The front wall of a soccer robot is a 1 mm plastic sheet that the ball strikes. Its foot must be held to the lower deck at one place on each side.

- Datum: the centre of the wall's arc, and the deck's top face.
- Wall: back face at radius 49 mm, upright; two 2.6 mm holes, 6 degrees either side of the part's middle, 3.5 mm above the deck.
- Deck: 1.5 mm thick, with one 3.4 mm hole at radius 54 mm on the part's middle line, reached from below.
- The ball presses on the wall with up to 11 N.
- One part should serve both sides of the robot.
- Needed: four a year.

Screws come from two directions, through the wall and up through the deck, so the simplest shape is a small solid block with pilots in it. It is printed solid in PLA on the face that sits on the deck.

The front is hollowed to the wall's 49 mm radius, so the sheet lies on the whole face. Over 20 x 8.5 mm, 11 N is only 0.06 MPa.

The block is 9 mm deep on its middle line. A 2.3 mm pilot runs right through its height for a 2.9 x 9.5 tapping screw, which stands 8 mm in the block. The two wall pilots are 1.7 mm wide and 6.5 mm deep. They pass either side of the deck screw with about 3 mm of plastic between.

The block is symmetrical about its middle line, so it fits left and right.

CAD program (OpenSCAD, mm):

```openscad
// Wall bracket. Holds the foot of the front wall; the origin is the centre of the recess arc.

$fn = 96;

TAP29_PILOT = 2.3;
TAP22_PILOT = 1.7;
WALL_T = 1;  // front wall
RECESS_R = 48;
PILOT_DEPTH = 6.5;
BRACKET_SCREW_SPREAD = 6;
BRACKET_SCREW_H = 3.5;
BRACKET_L = 20;
BRACKET_D = 9;
BRACKET_H = 8.5;
BRACKET_FOOT_R = RECESS_R + WALL_T + 5;
CORNER_R = 1.5;

inner = RECESS_R + WALL_T;
eps = 0.01;

module plan() {
    difference() {
        offset(r = CORNER_R) offset(delta = -CORNER_R)
            translate([inner - BRACKET_D, -BRACKET_L / 2])
                square([2 * BRACKET_D, BRACKET_L]);
        circle(r = inner, $fn = 360);
    }
}

module bracket() {
    difference() {
        linear_extrude(BRACKET_H) plan();
        translate([BRACKET_FOOT_R, 0, -eps])
            cylinder(d = TAP29_PILOT, h = BRACKET_H + 2 * eps);
        for (a = [-BRACKET_SCREW_SPREAD, BRACKET_SCREW_SPREAD])
            rotate([0, 0, a])
                translate([inner, 0, BRACKET_SCREW_H])
                    rotate([0, 90, 0])
                        cylinder(d = TAP22_PILOT, h = 2 * PILOT_DEPTH, center = true);
    }
}

bracket();
```
